This is the front skin of a mock payload's angular hood, the side that faces the capturing arm. A pad of 152 x 340 mm is welded to its outside, and the pad's centre on the skin is the datum, with depth counted away from the arm. A 400 mm round plate stands 18.5 mm in front of the skin there. The bottom skin meets this one at x = -1,190, depth 251 mm, and at x = 550, depth 631 mm. Side panels 520 mm apart will be cut to its profile and welded on. A 100 mm tube props it from behind the pad, and a 4 mm rib is welded across its outside at x = -620. The 75 kg payload hangs from the pad. One a year.

The skin needs a flat for the pad and should then fall away from the arm on both sides. I fold it from one strip of 2 mm 5052-H32, 520 mm wide and about 2.1 m long, so the skin has no seam of its own.

Four bends make five flats. The middle one is 160 mm long between bend lines, 4 mm more than the pad at each end. Toward -x the skin slopes back to 211 mm depth at x = -600 and then runs almost level to its end. Toward +x it drops steeply to 171 mm at x = 140 and goes on at a flatter angle. The sharpest bend is about 71°, easy at a 2 mm inside radius.

Two millimetres is thin for a hanging load, but the side panels and the tube behind the pad turn the hood into a closed box, and the folds beside the pad stiffen the skin where the pull comes in. That spot is still to be load tested.

The part in build123d (millimetres):

```python
"""Hood roof. z runs away from the arm, and the datum, the pad's centre on the skin, lies at z = 888.5."""

from types import SimpleNamespace as Sizes
from build123d import *

TOOL = Sizes(d=400, wall=5, start=30, end=843, face=850, screw=8, tapped=22, half=179.5)  # the arm's capturing tool; only its face is used here
GRAPPLE = Sizes(d=400, t=20, pin=28, head=60, head_t=28, rim=13, root=2, bevel=14, collar=60, collar_t=10, flats=50, long=225, m=16, stud=19, relief=13)
PAD = Sizes(long=152, wide=340, t=16, r=12, screws=((55, 0), (-55, 140), (-55, -140)), screw=12, washer=(24, 2.5, 13))  # the plate stands on three washers, so that the weldment can't warp it
SKIN = 2
PAD_Z = TOOL.face + GRAPPLE.t + PAD.washer[1]
HOOD_TOP = PAD_Z + PAD.t + SKIN / 2
HOOD_WIDE = 520
ROOF = ((-1190, 1140), (-600, 1100), (-80, HOOD_TOP), (80, HOOD_TOP), (140, 1060), (550, 1520))


def sheet_section(middle, t, plane, radii=None):
    """The section of a sheet whose middle runs through these corners; inside radii are t unless given."""
    points = [Vector(*p) for p in middle]
    ways = [(b - a).normalized() for a, b in zip(points, points[1:])]
    lefts = [Vector(-w.Y, w.X) for w in ways]
    mitres = [lefts[0], *[(a + b) / (1 + a.dot(b)) for a, b in zip(lefts, lefts[1:])], lefts[-1]]
    sides = {s: [p + m * (s * t / 2) for p, m in zip(points, mitres)] for s in (1, -1)}
    with BuildSketch(plane) as section:
        Polygon(*sides[-1], *sides[1][::-1], align=None)
        for k, r in enumerate(radii or [t] * (len(points) - 2), 1):
            inside = 1 if ways[k - 1].cross(ways[k]).Z > 0 else -1
            for s in (inside, -inside):
                fillet(section.vertices().sort_by_distance(sides[s][k])[0], r + t * (s != inside))
    return section.sketch


line = ROOF

with BuildPart() as strip:
    extrude(sheet_section(line, SKIN, Plane.XZ), HOOD_WIDE / 2, both=True)

result = strip.part
```
